Your part joins a robot's forearm to the reducer that rolls it. Datum: its rear face, z forward, in mm.

Rear: the reducer's output is 85 across with its face at z = 7, twelve M5 threads on a 53 circle, the first 15° from x, and a 4 pin at (36, 0). Their screws go in from the front, with washers 10 across. A cable tube, 26 across with a 36 x 4 head, sits on the centre at that face. An 8 stop pin stands 10 out of the rear at (0, 64.5). The elbow behind is 160 across, with a 3 zero dot on its outside toward -x.

Front: the forearm's end is 118 across and seats at z = 107. It needs a 100 spigot, 4 high, M6 threads at (±21, ±37) that take 15 of screw, and a 6 pin at (0, 41).

Design load: 1,985 N sideways, 512 ahead of the datum; roll torque 127 N m. Oil mist. 400 a year.

The outside must lead from 160 mm to 118 mm with cables inside, which suits a hollow casting. I use A356, sand cast with one core held at both ends, treated to T6 and then turned.

A 12 mm web takes the twelve M5 screws. Their washers reach 26.5 + 5 = 31.5 mm from the centre, so the front opening is bored to 64 mm and they just pass. A bore 85 mm wide and 7 mm deep centres the part on the reducer.

The wall is about 7 mm at its ends and thins to 5.5 mm near z = 35, where the core runs straight behind the hollow outside; A356 still fills that in sand. At z = 54 the load gives 1,985 × 0.458 = 909 N m, about 12 MPa on a 129 mm tube, and at z = 35 it gives 1,985 × 0.477 = 947 N m, again about 12 MPa on a 141 mm tube, so casting sets the wall, not strength.

At the front the metal thickens to a flange 22 mm deep, which holds the M6 threads. At the rear a straight collar 14 mm long gives the stop pin's hole solid metal.

The model, in OpenSCAD:

```openscad
// Neck.

$fn = 96;
FINE = 240;  // facets of the large turned faces
eps = 0.01;

STOCK = 3;
LEAD_IN = 0.5;
PLAY = 0.03;
TIGHT = 0.02;  // the stop pin's hole is so much smaller than the pin
PITCH = 1;  // M6
TAP_DRILL = 5;  // M6
CLEARANCE = 5.5;  // M5
WASHER = 1.6;  // ISO 7092 for M6: thick
POINT = tan(31);  // height of a 118 degree drill point per radius

NECK_D = 160;
ROLL_SEAM = 215;
BULKHEAD = 180;
ROLL_STOP_AT = 64.5;
ROLL_OUTPUT_D = 85;
ROLL_OUTPUT = 42;
NECK_LONG = 103;
NECK_COLLAR = 14;
NECK_SMALL_D = 118;
NECK_WALL = 7;
NECK_FLANK = [[NECK_D / 2, NECK_COLLAR], [64.5, 54], [NECK_SMALL_D / 2, NECK_LONG]];  // three points of its hollow sweep
NECK_PILOT = BULKHEAD + ROLL_OUTPUT - ROLL_SEAM;
NECK_WEB = 12;
NECK_BORE = 64;
NECK_FLANGE = 22;
NECK_SPIGOT = [100, 4];
SLEEVE_D = 26;
SLEEVE_HEAD = [36, 4];
FORK_WALL_END = 14;
FORK_SCREW = [6, 30];  // diameter, length
FORK_THREAD = FORK_SCREW[1] - FORK_WALL_END - WASHER + 2 * PITCH;

top = NECK_LONG + NECK_SPIGOT[1];

function unit(v) = v / norm(v);

// The arc from a through b to c, hollow toward +r.
function hollow_arc(a, b, c, steps = 40) =
    let (u = b - a, v = c - a,
         centre = a + [v[1] * (u * u) - u[1] * (v * v), u[0] * (v * v) - v[0] * (u * u)] / (2 * cross(u, v)),
         r = norm(a - centre),
         from = atan2(centre[1] - a[1], centre[0] - a[0]),
         to = atan2(centre[1] - c[1], centre[0] - c[0]))
    [for (i = [0 : steps]) let (t = from + (to - from) * i / steps) centre - r * [cos(t), sin(t)]];

// The corner at p, between the points before and after it, as an arc.
function corner(before, p, after, r, steps = 16) =
    let (u = unit(before - p), v = unit(after - p),
         half = acos(u * v) / 2,
         centre = p + unit(u + v) * r / sin(half),
         start = p + u * r / tan(half) - centre,
         from = atan2(start[1], start[0]),
         sweep = (180 - 2 * half) * sign(cross(-u, v)))
    [for (i = [0 : steps]) let (t = from + sweep * i / steps) centre + r * [cos(t), sin(t)]];

// A half section through (r, z) or (r, z, corner radius).
module profile(points) {
    n = len(points);
    function at(i) = let (p = points[(i + n) % n]) [p[0], p[1]];
    polygon([for (i = [0 : n - 1])
        each len(points[i]) > 2 ? corner(at(i - 1), at(i), at(i + 1), points[i][2]) : [at(i)]]);
}

// A hole down from the origin. depth is how far the drill's full diameter reaches; tap and thread are the thread's size and depth.
module hole(d, depth, tap = 0, thread = 0) {
    mouth = tap > 0 ? [[tap / 2, eps], [tap / 2, -thread], [d / 2, -thread]] : [[d / 2, eps]];
    rotate_extrude()
        polygon(concat([[0, eps]], mouth, [[d / 2, -depth], [0, -depth - POINT * d / 2]]));
}

module neck_skin() {
    polygon(concat(
        [[0, 0], [NECK_D / 2 - LEAD_IN, 0], [NECK_D / 2, LEAD_IN]],
        hollow_arc(NECK_FLANK[0], NECK_FLANK[1], NECK_FLANK[2]),
        [[NECK_SMALL_D / 2, top], [0, top]]));
}

// The core, with a print at each end.
module neck_room() {
    web = NECK_PILOT + NECK_WEB + STOCK;
    roof = top - NECK_FLANGE;
    end = NECK_LONG + 30;
    way = SLEEVE_D / 2 - 2;
    bore_r = NECK_BORE / 2 - STOCK;
    lip = ROLL_OUTPUT_D / 2 + 8;
    profile([
        [0, -22], [way - 1, -22], [way, web], [lip - 10, web],
        [lip, NECK_COLLAR + 1, 4],
        [NECK_D / 2 - NECK_WALL - 1, NECK_COLLAR + 1, 4],
        [NECK_FLANK[1][0] - NECK_WALL, NECK_FLANK[1][1], 60],
        [NECK_SMALL_D / 2 - NECK_WALL, roof, 5],
        [bore_r, roof], [bore_r - 1, end], [0, end]
    ]);
}

// From the rear face inward: the pilot for the reducer's output, the seat of the cable tube's head, and the cables' way on through the web. The tube itself runs back through the reducer.
module neck_rear_bore() {
    r = ROLL_OUTPUT_D / 2;
    head = NECK_PILOT + SLEEVE_HEAD[1];
    end = NECK_PILOT + NECK_WEB + STOCK + 1;
    polygon([
        [0, -eps], [r + LEAD_IN + eps, -eps], [r, LEAD_IN], [r, NECK_PILOT],
        [SLEEVE_HEAD[0] / 2, NECK_PILOT], [SLEEVE_HEAD[0] / 2, head],
        [SLEEVE_D / 2, head], [SLEEVE_D / 2, end], [0, end]
    ]);
}

// From the front face, on which the fork seats, back to the relieved shoulder.
module neck_spigot() {
    r = (NECK_SPIGOT[0] - PLAY) / 2;
    shoulder = NECK_LONG - 0.3;
    outside = NECK_SMALL_D / 2 + 2;
    polygon([
        [r - LEAD_IN - eps, top + eps], [r, top - LEAD_IN], [r, shoulder],
        [outside, shoulder], [outside, top + eps]
    ]);
}

module neck_front_bore() {
    r = NECK_BORE / 2;
    floor_z = NECK_PILOT + NECK_WEB;
    polygon([
        [0, floor_z], [r, floor_z], [r, top - LEAD_IN],
        [r + LEAD_IN + eps, top + eps], [0, top + eps]
    ]);
}

difference() {
    rotate_extrude($fn = FINE)
        difference() {
            neck_skin();
            neck_room();
            neck_rear_bore();
            neck_spigot();
            neck_front_bore();
        }

    // axis 4 output screws
    for (k = [0 : 11])
        rotate([0, 0, 15 + k * 30])
            translate([53 / 2, 0, NECK_PILOT + NECK_WEB])
                hole(CLEARANCE, NECK_WEB + 0.5);

    // fork screws
    for (x = [-21, 21], y = [-37, 37])
        translate([x, y, top])
            hole(TAP_DRILL, FORK_THREAD + 2 * PITCH, FORK_SCREW[0], FORK_THREAD);

    // axis 4 dowel
    translate([36, 0, NECK_PILOT])
        rotate([180, 0, 0])
            hole(4, 12 - 6 + 1);

    // fork dowel
    translate([0, 41, top])
        hole(6, 8 + 1);

    // roll stop pin
    translate([0, ROLL_STOP_AT, 0])
        rotate([180, 0, 0])
            hole(8 - TIGHT, 20 - 10 + 1);

    // An axis stands at zero when the dots on its two links face each other.
    translate([-NECK_D / 2, 0, NECK_COLLAR / 2])
        rotate([0, -90, 0])
            hole(3, 0.5);
}
```
